This body holds the valve of a high-purity gas regulator and joins its two lines. Heights are from the base, in mm.
- 240 bar in, 8 out; proof 360, no burst at 720. Wetted faces Ra 0.4 µm; no threads in the gas, no crevices at the port tubes.
- Two M5 panel screws from below, 11 each side of centre along the port axis.
- Port tubes, 8.9 outside and 6.9 inside, end 23.7 from centre at height 18. Their nuts, 18.6 across, slide back to 24 from centre.
- Valve: holder 7.8 wide standing at 15.5; seat 10.55 × 1.6, squeezed 0.1; above it a retainer flange 13.95 × 1.8 resting at 34.1, held for life against 1.7 kN, the lift of 240 bar.
- Foil disc, 46.3 wide, lies at 39 and moves 0.65 down. A bonnet with a 46.45 pilot clamps it with 15 kN; its 2 mm pin points sideways at 42.4.
- Ring nut M50 × 1, threaded from 30.8 to 38.3, 100 N m.
- 4,000 a year.

Clean gas and welded joints call for 316L, turned from bar and then milled, honed and electropolished. Both seal lands and all the valve bores are cut in one chucking, so foil, seat and poppet share an axis.

The port tubes are butt-welded to stubs in 20 mm recesses, which give the nuts room. A cuff 0.3 deep centres each tube and melts into the seam. 

The inlet drill runs straight into the 8 mm valve bore. The outlet leaves the shallow chamber by a 4 mm hole, 16 off centre, so no passage needs a plug.

A punch sinks a 16 mm ring by 0.6 and pushes a collar, 1 high and 12.6 inside, over the retainer: no thread is needed. The collar's root, 14π × 1 mm, yields in shear at 100 MPa, or 4.4 kN; proof pressure lifts with 1.7 × 360/240 = 2.6 kN. At 720 bar, 5.1 kN, it yields but holds: it shears off only at about 0.6 × 485 = 290 MPa, or 12.8 kN. A lip 4.5 high centres foil and bonnet, with a 2.38 notch for the pin. Foot flats 37 apart take the ring nut's 100 N m in a vice.

The part in CadQuery (millimetres):

```python
"""Body."""

from math import radians, tan
import cadquery as cq

BREAK, CHAMFER, LEAD = 0.2, 0.5, 0.7  # broken edges, handled edges, starts of outside threads
RELIEF_L = 2
FIT = 0.05
POINT = 140  # carbide drill point
TAN30 = tan(radians(30))
BODY_D, BODY_H = 49, 30
FOOT_D, FOOT_H, FOOT_AF = 45, 5, 37
SOLE_D, SOLE = 14.5, 0.4  # relief in the base
MOUNT_M, MOUNT_CORE, MOUNT_SPAN, MOUNT_THREAD, MOUNT_DEPTH = 5, 4.2, 22, 8, 11  # two M5 panel screws
RING_M, BODY_RELIEF_D, BODY_THREAD_TOP = 50, 48, 38.7  # M50 x 1
RIM_Z, RIM_D, LIP_D, BODY_TOP = 39, 46.5, 48.6, 43.5  # the diaphragm's land, and the lip that centres diaphragm and bonnet
NOTCH_W, NOTCH_Z = 2.38, 39.5  # takes the bonnet's dowel, and leads test helium to the seal
CHAMBER_D, FLOOR_Z, VALVE_D, VALVE_Z = 43, 37.5, 8, 15.5
POCKET_D, POCKET_Z = 14, 34.1  # for the seat retainer
STAKE_D, STAKE_DEPTH, STAKE_BORE, STAKE_H = 16, 0.6, 12.6, 1  # the punch's print, and the collar that it pushes over the retainer
OUTLET_D, OUTLET_X = 4, 16  # offset hole from the chamber to the outlet
INLET_END, OUTLET_END = 2, 13.5  # where the port drills stop, from the axis
PORT_Z = 18
RECESS_D, RECESS_X, RECESS_R = 20, 21.5, 0.38
STUB_D, STUB_X = 9.7, 24
CUFF = 0.3  # the stub's rim centres the port tube and melts into the seam
SEAM_X = STUB_X - CUFF
WELD_BORE, WELD_LAND = 6.9, 1  # stub and port tube have the same bore at the seam
BORE = 4.6
NECK_D = 8.9
WELD_END_L = WELD_LAND + (WELD_BORE - BORE) / 2 / TAN30
SEAT_D = 10.5
SEAT_H = 1.6
SEAT_SQUEEZE = 0.1
SEAT_Z = POCKET_Z - SEAT_H
LEDGE_Z = SEAT_Z + SEAT_SQUEEZE


def turn(*outline):
    """Revolves an outline of (diameter, z) about Z."""
    return cq.Workplane("XZ").polyline([(d / 2, z) for d, z in outline]).close().revolve(360, (0, 0, 0), (0, 1, 0))


def rims(piece, *places):
    """The circular edges about Z at these (diameter, z)."""
    return piece.edges("%CIRCLE").filter(
        lambda e: any(abs(2 * e.radius() - d) < 1e-3 and (e.arcCenter() - cq.Vector(0, 0, z)).Length < 1e-3 for d, z in places)
    )


def point(d, angle=POINT):
    """Length of a drill's point."""
    return d / 2 / tan(radians(angle / 2))


def drill(start, direction, d, depth, angle=POINT):
    """A drilled hole from start along direction, with its point."""
    start, direction = cq.Vector(*start), cq.Vector(*direction)
    hole = cq.Solid.makeCylinder(d / 2, depth, start, direction)
    tip = cq.Solid.makeCone(d / 2, 0, point(d, angle), start + direction * depth, direction)
    return cq.Workplane(obj=hole.fuse(tip))


def port_recess():
    """The ring-shaped recess round a weld stub and the stub's weld end, along Z from the body's axis."""
    cuff = NECK_D + FIT
    recess = turn((0, SEAM_X - WELD_END_L), (BORE, SEAM_X - WELD_END_L), (WELD_BORE, SEAM_X - WELD_LAND), (WELD_BORE, SEAM_X), (cuff, SEAM_X), (cuff, STUB_X),
                  (STUB_D, STUB_X), (STUB_D, RECESS_X), (RECESS_D, RECESS_X), (RECESS_D, BODY_D), (0, BODY_D))
    return rims(recess, (STUB_D, RECESS_X), (RECESS_D, RECESS_X)).fillet(RECESS_R)


def body_blank():
    """The body as machined, before the seat retainer is staked in."""
    recess, thread_z = port_recess(), BODY_H + RELIEF_L
    body = turn((0, 0), (FOOT_D, 0), (FOOT_D, FOOT_H), (BODY_D, FOOT_H), (BODY_D, BODY_H), (BODY_RELIEF_D, BODY_H), (BODY_RELIEF_D, thread_z),
                (RING_M, thread_z), (RING_M, BODY_THREAD_TOP - LEAD), (LIP_D, BODY_THREAD_TOP), (LIP_D, BODY_TOP), (RIM_D, BODY_TOP), (RIM_D, RIM_Z),
                (CHAMBER_D, RIM_Z), (CHAMBER_D, FLOOR_Z), (POCKET_D, FLOOR_Z), (POCKET_D, POCKET_Z), (SEAT_D, POCKET_Z), (SEAT_D, LEDGE_Z), (VALVE_D, LEDGE_Z), (VALVE_D, VALVE_Z), (0, VALVE_Z))
    body = rims(body, (FOOT_D, 0), (BODY_D, FOOT_H)).chamfer(CHAMFER)
    body = rims(body, (LIP_D, BODY_TOP), (RIM_D, BODY_TOP), (CHAMBER_D, RIM_Z), (SEAT_D, POCKET_Z), (VALVE_D, LEDGE_Z)).chamfer(BREAK)
    body = body.cut(cq.Workplane("XY").circle(SOLE_D / 2).extrude(SOLE))
    for side, end in ((-1, INLET_END), (1, OUTLET_END)):
        flat = cq.Workplane("XY").box(BODY_D, FOOT_D, FOOT_H, centered=(True, True, False))
        mount = (side * MOUNT_SPAN / 2, 0, 0)
        body = (
            body.cut(flat.translate((0, side * (FOOT_AF + FOOT_D) / 2, 0)))
            .cut(cq.Workplane("XY", origin=mount).circle(MOUNT_M / 2).extrude(MOUNT_THREAD))
            .cut(drill(mount, (0, 0, 1), MOUNT_CORE, MOUNT_DEPTH))
            .cut(recess.rotate((0, 0, 0), (0, 1, 0), side * 90).translate((0, 0, PORT_Z)))
            .cut(drill((side * STUB_X, 0, PORT_Z), (-side, 0, 0), BORE, STUB_X - end))
        )
    body = body.cut(drill((OUTLET_X, 0, FLOOR_Z), (0, 0, -1), OUTLET_D, FLOOR_Z - PORT_Z))
    notch = cq.Workplane("XY", origin=(0, RIM_D / 2, NOTCH_Z)).box(NOTCH_W, RIM_D / 4, BODY_TOP, centered=(True, True, False))
    return body.cut(notch)


print_z = FLOOR_Z - STAKE_DEPTH
stake_print = turn((0, print_z), (STAKE_D, print_z), (STAKE_D, FLOOR_Z), (0, FLOOR_Z))
collar = turn((STAKE_BORE, print_z - STAKE_H), (POCKET_D, print_z - STAKE_H), (POCKET_D, print_z), (STAKE_BORE, print_z))

result = body_blank().cut(stake_print).union(collar)
```
